Four of these rings are needed a year. Each holds the window on an underwater lamp and comes off to change the window.

Datum: the face that the window rests on, z toward the lamp's rear.

- Window: acrylic disc 30 mm across, from z = -4 to 0. An O-ring of 22 mm bore and 2 mm cord beneath it pushes back with up to about 300 N.
- Lamp: M32 x 1 male thread from z = 0 to 7, then a shoulder 36 mm across at z = 9. The ring must tighten on the window, not on the shoulder.
- Light leaves through an 18 mm lens behind the window and spreads.
- 30 m depth, sea water, knocks against moorings.

The ring has to press a 30 mm disc evenly and still let the beam out. I turn it from 6061 bar in the lamp's own 36 mm diameter and anodise it clear.

A 2 mm lip in front leaves a 24 mm opening, flared at the edge, so it stands clear of the 18 mm lens. The lip overlaps the window by 3 mm all round. The O-ring's 300 N shears it with 300 / (3.14 x 30.4 x 2) = 1.6 MPa. Water pressure pushes the window onto its seat, so it adds nothing.

The front half of the window's edge sits in a 30.4 mm pocket, which centres it. Behind that a 32.4 mm relief lets the threading tool run out.

The thread runs back to z = 8.5. That covers the whole male thread and still leaves 0.5 mm to the shoulder, so a 4 mm window is clamped first. Cast acrylic sold as 4 mm can be as thin as 3.2 mm; the ring would then stop on the shoulder 0.3 mm too soon and leave the O-ring short of squeeze. Measure each disc and fit none under 3.7 mm.

CAD program (CadQuery, mm):

```python
"""Lamp bezel."""

import cadquery as cq

EDGE = 0.5  # chamfer on the rear outer edge
LAMP_D = 36
LAMP_THREAD_D = 32
LAMP_RELIEF_W = 2
WINDOW_T = 4
BEZEL_LIP, BEZEL_EYE, BEZEL_POCKET_D, BEZEL_RELIEF_D, BEZEL_L = 2, 24, 30.4, 32.4, 8.5


def turned(profile):
    """The half section (radius, z) of a turned piece."""
    return cq.Workplane("XZ").polyline(profile).close()


out, thread, front = LAMP_D / 2, LAMP_THREAD_D / 2, -WINDOW_T - BEZEL_LIP
bezel = turned([
    (BEZEL_EYE / 2 + 1, front), (out - 1, front), (out, front + 1),
    (out, BEZEL_L - EDGE), (out - EDGE, BEZEL_L), (thread, BEZEL_L), (thread, 0),
    (BEZEL_RELIEF_D / 2, 0), (BEZEL_RELIEF_D / 2, -LAMP_RELIEF_W),
    (BEZEL_POCKET_D / 2, -LAMP_RELIEF_W), (BEZEL_POCKET_D / 2, -WINDOW_T),
    (BEZEL_EYE / 2, -WINDOW_T), (BEZEL_EYE / 2, front + 1),
]).revolve(360, (0, 0, 0), (0, 1, 0))

result = bezel
```
